A thin steel bellows, 34 inside, has air at 1 bar within and vacuum around it. That pressure tends to bow it sideways, and radio-frequency current heats its folds by several watts. Design the piece inside it that stops the bowing and leads the heat up to a copper plate.

Datum is a downward-facing shoulder on that plate. Below the shoulder a spigot of 29.9, 3 mm long, is there to braze your piece on, at about 800 °C. The bellows starts 2 above the datum. When shortest, its moving lower end plate comes up to 51.9 below the datum; it then travels down 18.75. A fixed tube of 19 hangs on the axis and may sit 0.4 off centre. It guides the end plate, which shifts with it; the bellows is brazed on that plate's hub of 33.9. Your piece must not scrape the folds in normal running. Quantity: 2,000 a year.

A plain copper tube does both jobs. It is turned from tube stock, so little is cut away, and copper carries the heat up to the plate.

The outside is 32.6, which leaves 0.7 to the folds all round while everything is centred. Along the tube they can't bow further than that. The same gap passes the heat: over 50 mm of length it costs about 0.0007 / (0.03 × 0.0052) = 4.5 K per watt through still air.

The free end sets that gap. The end plate may sit 0.4 off centre with the central tube, and the braze fits at spigot and hub can add 0.05 each, 0.5 in all. An outside of 33 would pass the heat at 3 K per watt, but its gap of 0.5 would be used up and the folds could scrape. With 32.6, 0.2 is left at worst.

The length is 50, so the end stays 1.9 clear of the moving plate at its highest. The bore is 30, which fits the 29.9 spigot with 0.1 for the braze, and leaves over 5 mm round the central tube. The wall is then 1.3.

The outer edge at the free end has a 0.8 radius, so that the folds slip over it in assembly and don't catch on it when they move.

The part in OpenSCAD (millimetres):

```openscad
// Bellows guide. Hangs close inside the folds: it keeps them from bowing, and takes their heat to the top plate.

$fn = 96;

BELLOWS_BORE = 34;

// the bellows guide
SKIRT_D = BELLOWS_BORE - 1.4;  // clears the folds with the end plate 0.4 off centre
SKIRT_BORE = 30;
SKIRT_L = 50;
SKIRT_R = 0.8;

// Half section of the skirt, its outer bottom edge rounded.
module skirt_profile() {
    polygon(concat(
        [[SKIRT_BORE / 2, 0], [SKIRT_BORE / 2, -SKIRT_L]],
        [for (a = [-90 : 7.5 : 0])
            [SKIRT_D / 2 - SKIRT_R + SKIRT_R * cos(a), -SKIRT_L + SKIRT_R + SKIRT_R * sin(a)]],
        [[SKIRT_D / 2, 0]]
    ));
}

rotate_extrude() skirt_profile();
```
